The front of a moving arm in a laboratory machine carries the maker's blue as a layer between two white plates. Sixty are needed a year.

- Datum: the middle of the rear plate's lower edge. That plate is 156 mm wide and 505.5 high.
- Four screws hold it, at x = ±69.5, 85 and 380 mm up. Their heads are 5.7 mm wide and 1.65 high, and must stay reachable.
- The front plate is glued on: 118 mm wide, 444.5 high, lower edges level. A recess 12 mm high in its lower edge shows the blue.
- Blue must show at least 5 mm wide at each side and 40 mm above. A white rim stays visible outside it.
- Nothing loads it but its own weight and the front plate's.
- UV-C light between runs, and disinfectant wipes.

The part only has to be blue, flat and easy to glue. I cut it by laser from 2 mm acrylic coloured right through, so the visible edge is blue too and nothing needs painting.

It is 130 mm wide. Its edge stands 65 mm from the middle and the screw heads begin at 66.65, so the rear plate comes off without loosening the glue. The sheet is thicker than the heads are high, so they sit back behind its face.

That width shows 6 mm of blue at each side of the front plate and leaves a 13 mm white rim. At 492.5 mm high it gives a 48 mm band above, with 13 mm of white over it. The upper corners have 6 mm radii, the lower ones 1 mm. It runs down to the lower edge, so the recess shows blue.

UV-C and alcohol can yellow or craze acrylic, which has to be tested.

The part in CadQuery (millimetres):

```python
"""Left arm trim."""

import cadquery as cq

GUIDE_20 = dict(w=20, h=15.5, hole=6, bore=9.5, sunk=8.5, pitch=60, wide=42, long=69, top=28, under=6, across=32, along=32, m=5, deep=7)
SKIN = 1.5
BEAM_Z = 1597
ARM_W = (156, 212)
ARM_LOW = 1065
TRIM_IN = 13
TRIM_T = 2
TOP_PLATE_T = 12
ARM_Z = BEAM_Z - GUIDE_20["top"] - TOP_PLATE_T
ARM_TOP = TOP_PLATE_T + SKIN
COVER_LOW = ARM_LOW - ARM_Z

ARM_H = ARM_TOP - COVER_LOW


def arm_trim(n):
    return (
        cq.Workplane("XZ")
        .box(ARM_W[n] - 2 * TRIM_IN, ARM_H - TRIM_IN, TRIM_T, centered=(True, False, False))
        .edges("|Y and <Z")
        .fillet(1)
        .edges("|Y and >Z")
        .fillet(6)
    )


result = arm_trim(0)
```
